Two people lift a 37.5 kg robot by a handle on each side, so a handle carries 184 N. Inside it runs a steel tube of 10 mm that takes the load to the frame. You design the front half of the right-hand grip round this tube; a rear half meets it on the plane through the tube's centre line.

In that plane, which leans forward by 12 degrees, the centre line leaves the deck 187 mm from the robot's middle and leans inward by 8 degrees. A 52 mm bend leads it into a level run 101 mm above the deck, which ends at a tower wall 91 mm from the middle. Beside the handle's foot the deck is flat only to about 194 mm from the middle; from there its rim slopes down, 10 mm in 8 mm. A shop basket stands on the tower and reaches over the handles, so nothing may rise more than 114 mm above the deck, measured upright.

The grip must be comfortable for a bare hand, and must not turn on the tube. 2,000 a year.

The tube is strong enough, so the grip only has to spread the load over a hand. A solid moulding 24 mm thick would sink and cool slowly. I make a hollow half with 2.5 mm walls, in glass-filled nylon, drawn forward from the joint plane. It is welded to the rear half round the tube, without screws in the palm. Flat joint faces would give an ultrasonic weld no edge to melt, so it would be weak and could open in the hand. So this half has a ridge along the middle of both walls' joint faces, 0.6 mm high and 0.7 mm wide at its foot, which melts against the rear half's flat faces. The halves are welded dry from the mould, since damp nylon foams in the weld. The first welded grips must be pulled apart to show that the weld holds.

Together the halves are 40 mm wide and 24 mm thick, with edges rounded to 8 mm. That leaves about 85 mm for the hand above the deck, and the front half stays under the basket. The bent tube keeps the grip from turning.

Two ribs of 1.6 mm seat the tube, one near the deck and one near the tower. If the latter and its opposite in the rear half take the whole lift, the pressure is 184/(10 × 1.6) = 11.5 MPa, which this nylon carries. The ends stay open, and stop 0.2 mm above the deck's flat and 0.4 mm from the tower. At the deck's level the foot reaches 199 mm from the middle, so its outer 5 mm hang over the sloping rim. Cut off level, they would leave a gap of up to about 7 mm, so the foot runs on down to about 0.2 mm from that slope. It also follows the rim's line, which runs inward by 5 degrees toward the front. I ask the rear half's designer for a foot down to the same slope, so that the walls meet along the whole joint.

The model, in CadQuery:

```python
"""Right lift front, drawn with its leaning joint plane set upright. The origin is on the deck at the robot's middle,
z runs up in the joint plane, the front is -y and the robot's right is -x."""

import math
import cadquery as cq

FAR = 400  # reach of a trimming cut
LIFT_LEAN, LIFT_W, LIFT_T, LIFT_ROOT, LIFT_FOOT, LIFT_BEND, LIFT_SPLAY = 12, 40, 24, 91, 187, 52, 8
LIFT_RISE = 101
LIFT_CORE_D = 10
RIM_X, RIM_TURN = 194, 5  # where the deck's flat ends beside the foot, and how far that edge turns inward toward the front


def sin(degrees):
    return math.sin(math.radians(degrees))


def cos(degrees):
    return math.cos(math.radians(degrees))


def tan(degrees):
    return math.tan(math.radians(degrees))


def lift_path(beyond=0):
    """The middle line of the left lift handle, from the deck to the tower."""
    knee = LIFT_FOOT - LIFT_RISE * tan(LIFT_SPLAY)
    leg = LIFT_BEND * tan((90 - LIFT_SPLAY) / 2)
    return (
        cq.Workplane("XZ")
        .moveTo(LIFT_FOOT + beyond * sin(LIFT_SPLAY), -beyond * cos(LIFT_SPLAY))
        .lineTo(knee + leg * sin(LIFT_SPLAY), LIFT_RISE - leg * cos(LIFT_SPLAY))
        .tangentArcPoint((knee - leg, LIFT_RISE), relative=False)
        .lineTo(LIFT_ROOT + 0.15 - beyond, LIFT_RISE)
        .wire()
    )


def along_lift(section, beyond):
    """A solid whose section, in (thickness, width), follows the middle line."""
    end = cq.Plane(
        origin=(LIFT_FOOT + beyond * sin(LIFT_SPLAY), 0, -beyond * cos(LIFT_SPLAY)),
        xDir=(cos(LIFT_SPLAY), 0, sin(LIFT_SPLAY)),
        normal=(-sin(LIFT_SPLAY), 0, cos(LIFT_SPLAY)),
    )
    return cq.Workplane(end).placeSketch(section).sweep(lift_path(beyond))


def lift_body(inset=0):
    slope = 1 / (LIFT_W / 2)  # the sides are 1 lower at the corners than in the middle
    v = LIFT_W / 2 - inset
    middle = LIFT_T / 2 - inset * math.hypot(1, slope)
    u = middle - v * slope
    section = (
        cq.Sketch()
        .polygon([(middle, 0), (u, v), (-u, v), (-middle, 0), (-u, -v), (u, -v), (middle, 0)])
        .vertices("<Y or >Y")
        .fillet(8 - inset)
        .reset()
    )
    return along_lift(section, 15 + inset)


def weld_ridges():
    """Along the middle of both walls' joint faces, 0.6 high and 0.7 wide there. The lower half of each triangle lies in the wall."""
    middle = LIFT_T / 2 - 1.25
    return [
        along_lift(cq.Sketch().polygon([(u - 0.7, -0.6), (u + 0.7, -0.6), (u, 0.6), (u - 0.7, -0.6)]), 15)
        for u in (middle, -middle)
    ]


def under_lift():
    """The deck's flat and its rim, which slopes down 10 in 8, with a gap of 0.2."""
    return (
        cq.Workplane("XZ")
        .polyline([(-FAR, 0), (0, 0), (80, -100), (-FAR, -100)])
        .close()
        .extrude(FAR, both=True)
        .rotate((0, 0, 0), (0, 0, 1), -RIM_TURN)
        .translate((RIM_X, 0, 0.2))
        .rotate((0, 0, 0), (1, 0, 0), -LIFT_LEAN)
    )


def lift_front():
    """The front half of the left lift handle. The halves are welded together round a steel core."""
    half = lift_body().cut(lift_body(2.5))

    foot_rib = cq.Plane(
        origin=(LIFT_FOOT - 25 * sin(LIFT_SPLAY), 0, 25 * cos(LIFT_SPLAY)),
        xDir=(cos(LIFT_SPLAY), 0, sin(LIFT_SPLAY)),
        normal=(0, -1, 0),
    )
    ribs = (
        cq.Workplane(foot_rib).rect(40, 1.6).extrude(25, taper=-0.6),
        cq.Workplane("XZ", origin=(LIFT_ROOT + 18, 0, LIFT_RISE)).rect(1.6, 40).extrude(25, taper=-0.6),
    )
    for rib in ribs:
        half = half.union(rib.intersect(lift_body(1)))

    front = cq.Workplane(origin=(LIFT_ROOT + 0.4, -FAR, -FAR)).box(FAR, FAR, 2 * FAR, centered=False)
    half = half.intersect(front)

    # the front half's ridges melt against the rear half's flat faces
    joint = cq.Workplane(origin=(LIFT_ROOT + 1, -1, -FAR)).box(FAR, 2, 2 * FAR, centered=False)
    for ridge in weld_ridges():
        half = half.union(ridge.intersect(joint))

    core = along_lift(cq.Sketch().circle((LIFT_CORE_D + 0.1) / 2), 5)
    return half.cut(under_lift()).cut(core)


result = lift_front().mirror("YZ")
```
